Where a turning yoke sits on its fixed column, rain and water jets must be kept from the lip seal. Design the fixed shroud for that seam, 25 a year. Datum: the column's top face, heights upward.

- The column is 126 mm outside. A 96.9 mm pilot rises 6 mm from its top.
- The pan hub is 125 mm across, sits 3 mm above the datum, and is centred by that pilot. Twelve M5 screws on a 106 circle, the first at 15°, hold it. Two 5 mm dowels at radius 53 pass at 180° and 330°.
- Both faces have an O-ring, 117 × 2, in a groove.
- The yoke's turning ring, 172 to 198 mm across, has its underside 5 mm up.
- A connector box on the column reaches up to 69 mm below the datum.

The joint passes 300 N m of twist and, in transport shocks, about 1,100 N m of overturning.

The shroud needs no screws of its own: a 3 mm flange lies between column and hub and is clamped by their twelve screws. It is flat aluminium, so the joint stays metal to metal, and each O-ring has a face to seal on. The dowels pass through 5.5 mm holes and locate the hub on the column directly.

The flange runs out to 191 mm and leaves a 2 mm gap under the turning ring. Water must pass that narrow ring before it meets the lip seal. But the gap is straight and level, so alone it keeps off rain but not jets: one from the side can shoot through it onto the seal. So the shroud has a lip, 201 mm inside and 205 mm outside, that stands round the turning ring. It rises to 7 mm above the datum and covers the ring's lowest 2 mm, with 1.5 mm to spare all round. The yoke's underside, 9 mm up and at least 232 mm across, roofs it with a 2 mm gap. A jet through that gap meets the side of the ring, and has no straight way to the seal.

What gets past the lip falls into a gutter between lip and rim, and leaves by twelve 4 mm holes. Of a jet of 12.5 l/min, 40 mm wide, the 2 mm gap lets in about 0.8 l/min; the holes pass about twice that before the water reaches the flange's top. The gutter's floor is 8 mm below that top, since in a shallow gutter such small holes would hold their water.

From the rim a skirt steps in to 178 mm and closes on the column with 0.2 mm to spare. It ends 56.5 mm below the datum, 12.5 mm above the connector box.

The skirt carries nothing, so its wall is 1.5 mm. It is turned from 6061-T6 tube and hollowed with an inside grooving tool; the inside is stepped to follow the outer tapers.

The model, in build123d:

```python
"""Collar. A hollow shroud; its top face, and its lip round the yoke's turning ring, make a labyrinth in front of the lip seal.

The brief's datum, the column's top face, is at z = 221."""

import math
from build123d import *

LEAD_IN = 0.5  # chamfer on turned corners and on the mouths of seats
CLEARANCE = {2.5: 2.9, 3: 3.4, 4: 4.5, 5: 5.5, 6: 6.6, 8: 9, 10: 11, 16: 17.5}
CAP_HEAD = {2.5: 4.5, 3: 5.5, 4: 7, 5: 8.5, 6: 10, 8: 13, 10: 16, 16: 24}


def circle_of(count, diameter, first=None):
    """Points on a bolt circle; the first lies half a step from +x unless its angle is given."""
    first = 180 / count if first is None else first
    return [polar(diameter / 2, first + k * 360 / count) for k in range(count)]


def polar(radius, angle):
    return radius * math.cos(math.radians(angle)), radius * math.sin(math.radians(angle))


COLUMN_D = 126
COLUMN_TOP = 221
COLLAR_D, COLLAR_RIM_D, COLLAR_Z = 178, 191, (164.5, 173, 204, 212, 224)
HUB_BORE = 97
HUB_SCREWS = circle_of(12, 106)
HUB_DOWELS = [polar(53, a) for a in (0, 150)]
HUB_DOWEL_D = 5
THIN_WALL = 1.5
LIP_D, LIP_Z = (201, 205), (214, 216, 228)  # the lip round the turning ring: inside and outside; underside and floor of its gutter, and its top
DRAIN_D, DRAINS = 4, circle_of(12, 196)  # through the gutter's floor, outside the rim
WAYS = {"+x": (1, 0, 0), "-x": (-1, 0, 0), "+y": (0, 1, 0), "-y": (0, -1, 0), "+z": (0, 0, 1), "-z": (0, 0, -1)}


def spots(way, level, points):
    """Places on the face that looks that way, at that level; points give the other two coordinates in order."""
    k = "xyz".index(way[1])
    return [Location(Plane((*p[:k], level, *p[k:]), z_dir=WAYS[way])) for p in points]


def outline(*corners):
    """A face through corners (u, v) or (u, v, radius)."""
    points, edges, ends = [Vector(c[0], c[1]) for c in corners], [], []
    for k, point in enumerate(points):
        a, b = (points[k - 1] - point).normalized(), (points[(k + 1) % len(points)] - point).normalized()
        radius, half = corners[k][2] if len(corners[k]) > 2 else 0, math.acos(a.dot(b)) / 2
        ends.append((point + a * radius / math.tan(half), point + b * radius / math.tan(half)))
        if radius:
            edges.append(Edge.make_three_point_arc(ends[k][0], point + (a + b).normalized() * radius * (1 / math.sin(half) - 1), ends[k][1]))
    edges += [Edge.make_line(ends[k - 1][1], ends[k][0]) for k in range(len(ends)) if (ends[k - 1][1] - ends[k][0]).length > 1e-6]
    face = Face(Wire(edges))
    return face if face.normal_at().Z > 0 else -face


def broken(section):
    """A turned section (r, z) with a lead-in on each square outer corner."""
    points = [Vector(*p) for p in section]
    sense = sum(a.cross(b).Z for a, b in zip(points, points[1:] + points[:1]))
    out = []
    for before, at, after in zip(points[-1:] + points, points, points[1:] + points[:1]):
        a, b = before - at, after - at
        square = abs(a.normalized().dot(b.normalized())) < 1e-6 and b.cross(a).Z * sense > 0
        if square and at.X > 0 and min(a.length, b.length) > 3.2 * LEAD_IN:
            out += [at + a.normalized() * LEAD_IN, at + b.normalized() * LEAD_IN]
        else:
            out.append(at)
    return [(round(p.X, 4), round(p.Y, 4)) for p in out]


def turned(section):
    """The sketch that is revolved about z."""
    return Plane.XZ * outline(*broken(section))


def cut_holes(places, steps):
    """Takes a stepped hole, given by (r, depth) from its mouth down, out of the open part at each place."""
    cutter = Solid.revolve(Plane.XZ * outline((0, 0), *((r, -depth) for r, depth in steps), (0, -steps[-1][1])), 360, Axis.Z)
    add([place * cutter for place in places], mode=Mode.SUBTRACT)


def cleared(places, d, depth, head_depth=0):
    """A clearance hole, counterbored for a socket head if that has a depth."""
    head = [((CAP_HEAD[d] + 1) / 2, 0), ((CAP_HEAD[d] + 1) / 2, head_depth)] if head_depth else []
    cut_holes(places, head + [(CLEARANCE[d] / 2, head_depth), (CLEARANCE[d] / 2, depth)])


def discs(points, d):
    return [Face(Wire.make_circle(d / 2, Plane((*p, 0)))) for p in points]


PAN_TURN = Rot(0, 0, 180)
COLLAR_ROOMS = ((COLLAR_RIM_D / 2 - THIN_WALL, COLLAR_Z[3] + 0.5), (COLLAR_RIM_D / 2 - 5, COLLAR_Z[3] - 3.5), (COLLAR_D / 2 - THIN_WALL, COLLAR_Z[1] + 0.5),
                (COLLAR_D / 2 - 5, COLLAR_Z[1] - 3), (COLLAR_D / 2 - 8.5, COLLAR_Z[0] + THIN_WALL))  # radius and floor
COLLAR = [(COLUMN_D / 2 + 0.2, COLLAR_Z[0]), (COLLAR_D / 2 - 8, COLLAR_Z[0]), (COLLAR_D / 2, COLLAR_Z[1]), (COLLAR_D / 2, COLLAR_Z[2]),
          (COLLAR_RIM_D / 2, COLLAR_Z[3]), (COLLAR_RIM_D / 2, LIP_Z[0]), (LIP_D[1] / 2, LIP_Z[0]), (LIP_D[1] / 2, LIP_Z[2]), (LIP_D[0] / 2, LIP_Z[2]),
          (LIP_D[0] / 2, LIP_Z[1]), (COLLAR_RIM_D / 2, LIP_Z[1]), (COLLAR_RIM_D / 2, COLLAR_Z[4]), (HUB_BORE / 2, COLLAR_Z[4]), (HUB_BORE / 2, COLUMN_TOP),
          (COLUMN_D / 2 + 0.2, COLUMN_TOP)]

with BuildPart() as collar:
    revolve(turned(COLLAR), Axis.Z)
    for radius, floor in COLLAR_ROOMS:
        extrude(Pos(Z=floor) * discs([(0, 0)], 2 * radius)[0], COLUMN_TOP - floor, mode=Mode.SUBTRACT)
    cleared(spots("+z", COLLAR_Z[4], HUB_SCREWS), 5, COLLAR_Z[4] - COLUMN_TOP)
    cleared([PAN_TURN * s for s in spots("+z", COLLAR_Z[4], HUB_DOWELS)], HUB_DOWEL_D, COLLAR_Z[4] - COLUMN_TOP)
    cut_holes(spots("+z", LIP_Z[1], DRAINS), [(DRAIN_D / 2, 0), (DRAIN_D / 2, LIP_Z[1] - LIP_Z[0])])

result = collar.part
```
